- Job: the foot of a vertical water pump. It carries the pump on the floor and anchors the bolts that hold the pressure housing together.
- Datum: floor level, on the pump's axis.
- Foundation: four M12 bolts, 130 mm apart along the pipe, 215 across.
- Housing above: a stainless port chamber with a flat floor, only 5 mm thick, whose underside lies at 57 mm. Round it hangs a skirt, 161 bore and 170 outside, down to 47.5. The plate must centre the chamber and back its floor.
- Four M16 staybolts on a 144 mm square; their threads reach down to 6 mm.
- Pipe flanges begin 129 mm from the axis and hang to 7.5 mm above the floor.
- Loads: 16 bar on the chamber floor, 24 in test; 14 kN pull per staybolt, an estimated 25 when hot.
- Dry side only, damp plant room.
- 5,000 a year.

The plate stays dry, so painted grey iron does, sand cast and then machined on its seats.

The chamber's thin floor needs backing over its whole middle. I put a 15 mm web there, level with the spigot's top at 57 mm. Taken as a freely supported disc of 71 mm radius, it sees 1.24 × 2.4 × 71² / 15² = 67 MPa at 24 bar, against the 200 or so at which such iron breaks. Below the web the casting is hollow. The spigot is 160.9 mm, 0.1 under the skirt's bore, and the ring round it stops at 47, so the chamber rests on the spigot and not on its skirt.

Each staybolt gets a 26 mm lobe that rises to 36 mm, which gives 30 mm of engaged thread.

The foot is 176 × 256 × 20. It is relieved by 3 mm underneath except at the corners, so it stands on four soles, and the foundation bolts pass through those.

The model, in FreeCAD:

```python
"""Base plate."""

import FreeCAD as App
import Part
from FreeCAD import Vector
from math import hypot, radians, sqrt, tan

DRAFT, CAST_R, SEAM = 1.5, 3, 1
PLAY = 0.1  # on the diameter of the housing's registers
FOOT_W, FOOT_L, FOOT_T, FOOT_R, FOOT_PARTING = 176, 256, 20, 12, 9
FOOT_HOLE, FOOT_PITCH = 13.5, (130, 215)
SOLE, SOLE_H = 33, 3
RING_D, RING_TOP = 168, 47
RING_BORE, SPIGOT_D, SPIGOT_TOP, WEB_T = 146, 161, 57, 15  # its web backs the port chamber's floor against the pressure
LOBE_D, LOBE_TOP = 26, 36
STAY_PITCH = 144
STAY_D = 16

ORIGIN, Z_AXIS = Vector(0, 0, 0), Vector(0, 0, 1)


def lobe_root(edge):
    """Whether the edge is one where a lobe runs into the ring."""
    c = edge.CenterOfMass
    return (
        not isinstance(edge.Curve, (Part.Line, Part.LineSegment))
        and FOOT_T + 1 < c.z < LOBE_TOP + 1
        and hypot(c.x, c.y) < RING_D / 2 + 2
    )


def lobe_outline(inset, z):
    """Slot along x, drawn in by the inset."""
    a, r = LOBE_D / 2, (LOBE_D + 1) / 2 - inset
    return Part.Wire([
        Part.LineSegment(Vector(-a, -r, z), Vector(a, -r, z)).toShape(),
        Part.Arc(Vector(a, -r, z), Vector(a + r, 0, z), Vector(a, r, z)).toShape(),
        Part.LineSegment(Vector(a, r, z), Vector(-a, r, z)).toShape(),
        Part.Arc(Vector(-a, r, z), Vector(-a - r, 0, z), Vector(-a, -r, z)).toShape(),
    ])


def foot_outline(inset, z):
    """Rounded rectangle of the foot, drawn in by the inset."""
    x, y, r = FOOT_W / 2 - inset, FOOT_L / 2 - inset, FOOT_R - inset
    k = r * (1 - sqrt(0.5))
    return Part.Wire([
        Part.LineSegment(Vector(r - x, -y, z), Vector(x - r, -y, z)).toShape(),
        Part.Arc(Vector(x - r, -y, z), Vector(x - k, k - y, z), Vector(x, r - y, z)).toShape(),
        Part.LineSegment(Vector(x, r - y, z), Vector(x, y - r, z)).toShape(),
        Part.Arc(Vector(x, y - r, z), Vector(x - k, y - k, z), Vector(x - r, y, z)).toShape(),
        Part.LineSegment(Vector(x - r, y, z), Vector(r - x, y, z)).toShape(),
        Part.Arc(Vector(r - x, y, z), Vector(k - x, y - k, z), Vector(-x, y - r, z)).toShape(),
        Part.LineSegment(Vector(-x, y - r, z), Vector(-x, r - y, z)).toShape(),
        Part.Arc(Vector(-x, r - y, z), Vector(k - x, k - y, z), Vector(r - x, -y, z)).toShape(),
    ])


def base_plate_casting():
    slope = tan(radians(DRAFT))

    ring = Part.makeCone(RING_D / 2 + 1, RING_D / 2, RING_TOP - FOOT_T, Vector(0, 0, FOOT_T))
    lobe = Part.makeLoft(
        [lobe_outline(0, FOOT_T), lobe_outline((LOBE_TOP - FOOT_T) * slope, LOBE_TOP)], True, True
    ).translated(Vector(STAY_PITCH / sqrt(2) - LOBE_D / 2, 0, 0))
    lobes = [lobe.rotated(ORIGIN, Z_AXIS, angle) for angle in (45, 135, 225, 315)]
    crown = ring.multiFuse(lobes).removeSplitter()
    crown = crown.makeFillet(CAST_R, [e for e in crown.Edges if lobe_root(e)])
    crown = crown.fuse(Part.makeCylinder(FOOT_L / 2, FOOT_T)).removeSplitter()
    root_box = App.BoundBox(-100, -100, FOOT_T - 1, 100, 100, FOOT_T + 1)
    crown = crown.makeFillet(
        CAST_R - 0.5, [e for e in crown.Edges if root_box.isInside(e.BoundBox)]
    )
    crown = crown.common(
        Part.makeBox(
            FOOT_W - 4,
            FOOT_L - 20,
            RING_TOP,
            Vector(-(FOOT_W - 4) / 2, -(FOOT_L - 20) / 2, FOOT_PARTING),
        )
    )

    part = Part.makeLoft(
        [
            foot_outline(FOOT_PARTING * slope, 0),
            foot_outline(0, FOOT_PARTING),
            foot_outline(SEAM, FOOT_PARTING + SEAM),
            foot_outline(SEAM + (FOOT_T - FOOT_PARTING - SEAM) * slope, FOOT_T),
        ],
        True,
        True,
    )
    part = part.makeFillet(CAST_R, [e for e in part.Edges if e.BoundBox.ZMin > FOOT_T - 1])
    for angle, half in ((0, FOOT_W / 2 - SOLE), (90, FOOT_L / 2 - SOLE)):  # it stands on four soles
        profile = Part.makePolygon([
            Vector(-half, -FOOT_L, 0),
            Vector(half, -FOOT_L, 0),
            Vector(half - 6, -FOOT_L, SOLE_H),
            Vector(6 - half, -FOOT_L, SOLE_H),
            Vector(-half, -FOOT_L, 0),
        ])
        channel = Part.Face(profile).extrude(Vector(0, 2 * FOOT_L, 0))
        part = part.cut(channel.rotated(ORIGIN, Z_AXIS, angle))

    spigot = Part.makeCylinder(
        (SPIGOT_D - PLAY) / 2, SPIGOT_TOP - RING_TOP, Vector(0, 0, RING_TOP)
    )
    bore = Part.makeCone(RING_BORE / 2, RING_BORE / 2 - 2, SPIGOT_TOP - WEB_T)
    bore = bore.makeFillet(
        2 * CAST_R, [e for e in bore.Edges if e.CenterOfMass.z > SPIGOT_TOP - WEB_T - 1]
    )
    return part.fuse(crown).removeSplitter().fuse(spigot).removeSplitter().cut(bore)


holes = []
for i in (-0.5, 0.5):
    for j in (-0.5, 0.5):
        holes.append(
            Part.makeCylinder(STAY_D / 2, SPIGOT_TOP + 2, Vector(i * STAY_PITCH, j * STAY_PITCH, -1))
        )
        holes.append(
            Part.makeCylinder(
                FOOT_HOLE / 2, SPIGOT_TOP + 2, Vector(i * FOOT_PITCH[0], j * FOOT_PITCH[1], -1)
            )
        )

result = base_plate_casting().cut(holes).removeSplitter()
Part.show(result)
```
